- Closes one cylinder of a rotary actuator and holds its air port, cushion and angle stop. Distances count outward from the barrel's end face.
- Barrel: 50 mm bore, 61.5 long. Four M6 x 90 bolts on a 52.5 square must reach 9 mm into the block beyond it.
- Barrel's seal: O-ring 47 x 1.5, in a groove round the cap's spigot.
- Piston nose: 16 mm diameter, reaches up to 15 mm in.
- Cushion seal: floating ring 22 x 5.2, needs 0.6 mm of lift.
- Angle stop: head 15.9 x 14.5 with O-ring, M8 stem; its face lies at 14.7, plus or minus 1.75.
- Throttle needle: M5 x 0.5, 22 long, 5.9 head, held by a pressed 7 mm guide.
- Port G1/4 on top.
- Mounting plates may lie 33.5 from the axis at front, rear and below.
- 10 bar; 1,000 a year.

Bore, boss and spigot are round about one axis, so the cap is turned from 66 mm square 6061-T6 bar and then cross-drilled. The square keeps 0.5 mm clear of the mounting plates.

From the barrel side, the bore steps down from 19 to 18 to 16 mm, then to the M8 thread. The stop goes in from inside and its head cannot pass the thread, so pressure cannot push it out. A 35 mm boss, 19 long, gives the thread over 14 mm.

The seal's groove is 5.8 mm wide, which gives the 0.6 mm of lift. The port feeds the pocket behind the seal through a 6 mm hole. A 2 mm bleed leads trapped air to the needle, whose 3.2 mm seat opens into the same pocket.

Counterbores 7.5 mm deep put the bolt heads' seats at 19.5 mm, which gives the 9 mm of thread, and sink the heads.

CAD program (OpenSCAD, mm):

```openscad
// End cap. Its axis is Z, outward from the barrel; the port opens toward +Y.

$fn = 96;
eps = 0.01;

BORE = 50; // H8
M5_FINE = [5, 0.5, 4.5];
M8 = [8, 1.25, 6.8];
G14 = [13.157, 1.337, 11.8];
DRILL_POINT = 140;
EDGE = 0.3; // broken edges and the mouths of holes
LEAD_IN = 0.5;
SEAL_LEAD = 1; // where a seal enters a bore
SEAL_LEAD_ANGLE = 30;
SPIGOT_D = BORE - 0.06;
TIE_PITCH = 52.5;
TIE_ENGAGED = 9;
BARREL_LENGTH = 61.5;
TIE_HOLE = 6.6;
CAP_SIZE = 66;
CAP_LENGTH = 27;
CAP_RADIUS = 7;
CAP_TOP = CAP_SIZE / 2;
BOSS_D = 35;
BOSS_LENGTH = 19;
BOSS_CHAMFER = 1.5;
BOSS_END = CAP_LENGTH + BOSS_LENGTH;
TIE_BOLT = 90;
TIE_COUNTERBORE = 11;
TIE_SEAT = TIE_BOLT - TIE_ENGAGED - BARREL_LENGTH;
PORT_AT = 12.5;
PORT_ASIDE = 7;
PORT_THREAD = 11;
PORT_DRILL = 14;
FEED_D = 6;
FEED_DEPTH = 30;
NEEDLE_AT = 5.5;
NEEDLE_ASIDE = -7;
CAP_SPIGOT = 5;
CAP_GROOVE_D = 47.6;
CAP_GROOVE_WIDTH = 2;
CUSHION_SEAL_OD = 22;
CUSHION_GROOVE_AT = -3.3;
CUSHION_GROOVE_WIDTH = 5.8;
MOUTH_D = 19; // takes the cushion nose
POCKET_D = 18;
POCKET_END = 17.5;
STOP_BORE = 16;
STOP_BORE_END = 31.5;
BLEED_D = 2; // from the cylinder to the needle's chamber
BLEED_HEIGHT = 12.6;
GUIDE_D = 7;
GUIDE_DEPTH = 5;
NEEDLE_FLARE = 0.25; // leads the O-ring into the needle's bore
NEEDLE_BORE = 6;
NEEDLE_BORE_DEPTH = 11;
NEEDLE_THREAD_DEPTH = 18.5;
CHAMBER_DEPTH = 22.5;
SEAT_D = 3.2; // the needle's seat, which opens into the cushion pocket
SEAT_DEPTH = 29;
NEEDLE_EDGE = 0.2;
TIE_PLACES = [for (p = [[-1, -1], [1, -1], [1, 1], [-1, 1]]) p * TIE_PITCH / 2];
SEAL_FLARE = SEAL_LEAD * tan(SEAL_LEAD_ANGLE);

// The section of a ring groove between two diameters.
module groove(d, outer_d, start, width) {
    translate([d / 2, start]) square([(outer_d - d) / 2, width]);
}

// The half section of a hole below z = 0: [diameter, depth] steps, a chamfered mouth and the last drill's point.
module drilling(steps, mouth = EDGE) {
    last = steps[len(steps) - 1];
    opening = steps[0][0] / 2 + mouth;
    polygon(concat(
        [[0, eps], [opening, eps], [opening, 0]],
        [for (i = [0 : len(steps) - 1])
            let (r = steps[i][0] / 2, top = i == 0 ? mouth : steps[i - 1][1])
            each concat(top > 0 ? [[r, -top]] : [], [[r, -steps[i][1]]])],
        [[0, -last[1] - last[0] / 2 / tan(DRILL_POINT / 2)]]
    ));
}

module tapping(thread, depth, drilled, mouth = EDGE) {
    drilling([[thread[0], depth], [thread[2], drilled]], mouth);
}

// From the spigot's face inward: the cushion pocket, the adjuster's bore and thread.
module cap_bore() {
    mouth = MOUTH_D / 2;
    pocket = POCKET_D / 2;
    stop = STOP_BORE / 2;
    seat = CUSHION_GROOVE_AT + CUSHION_GROOVE_WIDTH;
    thread = M8[0] / 2;
    polygon([
        [0, -CAP_SPIGOT - eps],
        [mouth + LEAD_IN, -CAP_SPIGOT - eps],
        [mouth + LEAD_IN, -CAP_SPIGOT],
        [mouth, LEAD_IN - CAP_SPIGOT],
        [mouth, seat],
        [pocket, seat],
        [pocket, POCKET_END],
        [stop + SEAL_FLARE, POCKET_END],
        [stop, POCKET_END + SEAL_LEAD],
        [stop, STOP_BORE_END],
        [thread, STOP_BORE_END],
        [thread, BOSS_END - EDGE],
        [thread + EDGE, BOSS_END],
        [thread + EDGE, BOSS_END + eps],
        [0, BOSS_END + eps]
    ]);
}

// Leads from the guide's floor into the needle's bore.
module needle_flare() {
    r = NEEDLE_BORE / 2;
    lead = NEEDLE_FLARE / SEAL_FLARE * SEAL_LEAD;
    translate([0, -GUIDE_DEPTH])
        polygon([[0, -lead], [r, -lead], [r + NEEDLE_FLARE, 0], [r + NEEDLE_FLARE, eps], [0, eps]]);
}

module boss_and_spigot() {
    boss = BOSS_D / 2;
    spigot = SPIGOT_D / 2;
    rotate_extrude()
        difference() {
            polygon([
                [0, -CAP_SPIGOT],
                [spigot - LEAD_IN, -CAP_SPIGOT],
                [spigot, LEAD_IN - CAP_SPIGOT],
                [spigot, 1],
                [boss, 1],
                [boss, BOSS_END - BOSS_CHAMFER],
                [boss - BOSS_CHAMFER, BOSS_END],
                [0, BOSS_END]
            ]);
            groove(CAP_GROOVE_D, BORE, -(CAP_SPIGOT + CAP_GROOVE_WIDTH) / 2, CAP_GROOVE_WIDTH);
        }
}

difference() {
    union() {
        linear_extrude(CAP_LENGTH)
            offset(r = CAP_RADIUS)
                square(CAP_SIZE - 2 * CAP_RADIUS, center = true);
        boss_and_spigot();
    }

    // cushion pocket, adjuster's bore and thread
    rotate_extrude() {
        cap_bore();
        groove(STOP_BORE, CUSHION_SEAL_OD, CUSHION_GROOVE_AT, CUSHION_GROOVE_WIDTH);
    }

    // tie bolts
    for (p = TIE_PLACES)
        translate([p[0], p[1], CAP_LENGTH])
            rotate_extrude()
                drilling([[TIE_COUNTERBORE, CAP_LENGTH - TIE_SEAT], [TIE_HOLE, CAP_LENGTH + 1]]);

    // G1/4 port and its feed into the pocket
    translate([PORT_ASIDE, CAP_TOP, PORT_AT])
        rotate([-90, 0, 0])
            rotate_extrude() {
                tapping(G14, PORT_THREAD, PORT_DRILL, mouth = 0);
                drilling([[FEED_D, FEED_DEPTH]]);
            }

    // the needle's bore and seat, and the bleed hole that leads to it
    translate([NEEDLE_ASIDE, CAP_TOP, NEEDLE_AT])
        rotate([-90, 0, 0])
            rotate_extrude() {
                drilling([
                    [GUIDE_D, GUIDE_DEPTH],
                    [NEEDLE_BORE, NEEDLE_BORE_DEPTH],
                    [M5_FINE[0], NEEDLE_THREAD_DEPTH],
                    [M5_FINE[2], CHAMBER_DEPTH]
                ], mouth = NEEDLE_EDGE);
                drilling([[SEAT_D, SEAT_DEPTH]], mouth = 0);
                needle_flare();
            }
    translate([NEEDLE_ASIDE, BLEED_HEIGHT, -CAP_SPIGOT])
        rotate([180, 0, 0])
            rotate_extrude()
                drilling([[BLEED_D, CAP_SPIGOT + NEEDLE_AT]], mouth = 0);
}
```
